One hydraulic hose climbs a lift mast and turns back down over a pulley, which you are to design. The hose is 15 mm thick and must not bend tighter than a 65 mm radius. The pulley turns on a fixed 30 mm steel pin, between a lug's face (datum) and a retaining ring 51 mm away; the hose's lane is 13.5 mm from the lug. From 30 mm outwards, other hoses run past the rim, 61 mm or more in front of the pin's axis. Another pulley, of 70 mm radius, passes on a moving stage between 24 and 75 mm from the lug; its axis is parallel to the pin's and passes 146 mm in front of it. Crossmembers of a moving stage pass 81 mm in front of the pin's axis. The load is only the hose's weight, under 100 N, and the surface speed at most 0.3 m/s, indoors, with no greasing. 300 a year.

With so little load and no greasing, a plastic wheel running straight on the steel pin will do. Acetal slides well when dry. At 300 a year it is turned from bar, with no mould to pay for.

The groove's floor has a radius of 65 mm, the hose's limit. The flange beside the lug reaches 76 mm, which is 3.5 mm past the hose's centre line and holds it in, and still leaves 5 mm to the passing crossmembers. The same radius on the other flange would leave nothing to the passing pulley: 76 and 70 mm use up the whole 146 mm between the axes, and the rims overlap by up to 3 mm in width, so they could rub at each pass. So the flange away from the lug has a radius of only 73 mm. That leaves 3 mm, and still reaches 0.5 mm past the hose's centre line. The groove is 18 mm wide for the 15 mm hose.

A rim as wide as the pin's free length would hit the neighbouring hoses. So the rim is only 26 mm wide and sits against the lug's side, which leaves those hoses 3 to 4 mm. From there a 48 mm hub carries on to a total length of 50 mm. It fills the pin up to its retaining ring, so the groove stays in line with the hose without a separate spacer. The bore is 30.2 mm.

The part in build123d (millimetres):

```python
"""Lift pulley. For one 15 mm hose. Its rim is narrow, so that the neighbouring hoses pass beside it.
z runs along the pin from the middle of the pulley's length; the end at z = 25 faces the lug."""

from build123d import *

PULLEY_W = 50
SHEAVE_PIN = 30
HOSE_D = 12
LIFT_HOSE_D = 15
LIFT_PULLEY_W = 26
HOSE_BENDS = {HOSE_D: 50, LIFT_HOSE_D: 65}  # least radii of DN 6 and DN 10
LIFT_TREAD, LIFT_RIM, LIFT_LOW_RIM = HOSE_BENDS[LIFT_HOSE_D], 76, 73  # the flange away from the lug is lower, to clear the passing pulley
SIDE = Plane.XZ


def figure(corners):
    """A face through corners (u, v) or (u, v, radius)."""
    face = Face(Wire.make_polygon([c[:2] for c in corners]))
    for c in corners:
        if len(c) == 3 and c[2]:
            face = face.fillet_2d(c[2], [min(face.vertices(), key=lambda v: (Vector(v) - Vector(c[:2])).length)])
    return face if face.normal_at().Z > 0 else -face


def lathe(*profile, at=Location(), mode=Mode.ADD):
    """Revolves corners (radius, z) about z."""
    add(at * Solid.revolve(SIDE * figure(profile), 360, Axis.Z), mode=mode)


r, w, root, bore, hub = LIFT_RIM, PULLEY_W / 2, LIFT_TREAD, SHEAVE_PIN / 2 + 0.1, 24
back, low = w - LIFT_PULLEY_W, LIFT_LOW_RIM
with BuildPart() as wheel:
    lathe((bore, w), (r - 1, w), (r, w - 1), (r, w - 4), (root, w - 4), (root, back + 4), (low, back + 4), (low, back + 1), (low - 1, back), (hub, back, 2), (hub, 1 - w), (hub - 1, -w), (bore, -w))

result = wheel.part
```
